Two charging leads run side by side under a truck's hood plate, above the battery. They must not sag onto it, or creep when someone tugs the plug.

Interfaces:
- leads 16 mm in diameter, rubber-jacketed, 18 between centres, lying against the hood plate
- two M6 threads in the hood plate, 54 apart, centred on the leads
- a 3 mm steel strip, 70 x 16, spreads the screw heads' pressure over the part's far side

The leads carry 200 A and get warm; the part must not cut their jackets or conduct. Vibration from driving. Need: 600 a year, two in each truck.

Acetal insulates, does not rust and is smooth against rubber. At 600 a year a mould is not worth its cost, so the profile is milled from 15.9 mm plate and the two screw holes are drilled. A laser would taper so thick a cut, melt the thin wall between the slots and give off formaldehyde.

The block is 70 long, to match the steel strip, and 21 high. Two round-ended slots, 16 wide, open toward the hood plate, so the clamp goes on over leads that are already laid. They are 15.4 deep: with the block tight on the plate, each lead is squeezed by 0.6. That grips it, and the block sets the limit however hard the screws are turned.

At 18 between centres, 2 mm of acetal stays between the slots. Below them 5.6 remains, backed by the steel strip. The 6.6 holes keep 6.7 from the slots.

Square rims where the leads leave the block would hold the full 0.6 squeeze on a sharp edge, and could cut into jackets that are shaken. Both ends of each slot therefore have a 0.5 chamfer, milled from either face of the plate. At its rim a slot is 15.9 deep and squeezes its lead by only 0.1; 1 mm of the wall between the slots remains at its ends.

The part in CadQuery (millimetres):

```python
"""Lead clamp, drawn upside down: the hood plate's underside is z = 0, and z points down from it."""

import cadquery as cq

T16 = 15.88
CLAMP_SCREW = 27
PINCH = 0.6
CLEARANCE = {3: 3.4, 4: 4.5, 5: 5.5, 6: 6.6, 8: 9, 10: 11, 12: 13.5, 16: 17.5, 20: 22}

CHARGE_D, LEAD_CLAMP_H = 16, 21
CHARGE_LINES = [(-9, CHARGE_D), (9, CHARGE_D)]
lines = CHARGE_LINES
h = LEAD_CLAMP_H

p = (
    cq.Workplane("XY")
    .box(2 * (CLAMP_SCREW + 8), T16, h, centered=(True, True, False))
    .edges("|Y")
    .fillet(2)
)

for x, d in lines:
    slot = (
        cq.Workplane("XZ")
        .moveTo(x - d / 2, 0)
        .lineTo(x + d / 2, 0)
        .lineTo(x + d / 2, d / 2 - PINCH)
        .threePointArc((x, d - PINCH), (x - d / 2, d / 2 - PINCH))
        .close()
        .extrude(T16 / 2, both=True)
    )
    p = p.cut(slot)

p = (
    p.faces(">Z")
    .workplane(origin=(0, 0, h))
    .pushPoints([(-CLAMP_SCREW, 0), (CLAMP_SCREW, 0)])
    .hole(CLEARANCE[6])
)

# both ends of each slot, so that no square edge cuts the leads' jackets
p = (
    p.faces("<Y or >Y")
    .edges(cq.selectors.BoxSelector((-CLAMP_SCREW, -T16, 0.01), (CLAMP_SCREW, T16, h - 0.01)))
    .chamfer(0.5)
)

result = p
```
